The tool magazine on our robot's rear lid comes off whenever the batteries need attention, so it drops on to four pegs and is locked there by hand. Please design the peg.

Heights count from the lid's upper face. The lid is 4 mm aluminium 5052. The magazine's base plate is 6 mm thick with 16 mm holes, and must rest 8 mm above the lid. On it, round each hole, stands a block 40 mm high with a 16 mm bore. A lock pin of 8 mm runs through the block, fore and aft, in an 8.2 mm hole with its axis 40 mm above the lid.

On rough ground the loaded magazine can pull upward with 750 N. Assume that two pegs take it all. It mustn't rattle up and down. All four pegs have to enter at once, with gloves on, in the rain. 160 a year.

A peg that is to be welded to a thin aluminium lid should be aluminium too, so it is turned from 6061-T6. Its foot is 28 mm across and 8 mm high. That gives the weld some length, and its top is the shoulder on which the base plate rests.

The shank is 15.4 mm in a 16 mm hole. The 0.6 mm of play lets four pegs enter together although the lid is welded, and a 2 mm chamfer finds the hole. It ends at 51 mm, 3 mm below the block's top.

Up-and-down play is set by the cross hole instead. It is 9.5 mm wide, so the pin goes in easily, but its centre lies at 39.4 mm. Its upper edge is then only 0.15 mm above a pin that is centred in the block's hole. The pin lies 0.1 mm lower in there, so the magazine can lift by 0.25 mm at most. Beside the hole about 50 mm² is left, which sees 7.5 MPa at 375 N.

CAD program (OpenSCAD, mm):

```openscad
// Magazine peg.

$fn = 96;

LEAD = 0.5;  // lead-in chamfer
DECK_Z = 380;
LID_T = 4;
MAGAZINE_Z = 398;
PLATE_T = 6;
PEG_D = 16;
LOCK_BLOCK = [34, 32, 40];
LOCK_PIN_Z = 26;

collar = MAGAZINE_Z - PLATE_T - DECK_Z - LID_T;
top = collar + PLATE_T + LOCK_BLOCK[2] - 3;
collar_r = 28 / 2;
peg_r = (PEG_D - 0.6) / 2;
tip = 2;  // chamfer at the top of the peg

module peg() {
    difference() {
        rotate_extrude()
            polygon([
                [0, 0],
                [collar_r, 0],
                [collar_r, collar - LEAD],
                [collar_r - LEAD, collar],
                [peg_r, collar],
                [peg_r, top - tip],
                [peg_r - tip, top],
                [0, top]
            ]);

        // the lock pin bears on its top
        translate([0, 0, collar + PLATE_T + LOCK_PIN_Z - 0.6])
            rotate([0, 90, 0])
                cylinder(d = 9.5, h = 2 * PEG_D, center = true);
    }
}

peg();
```
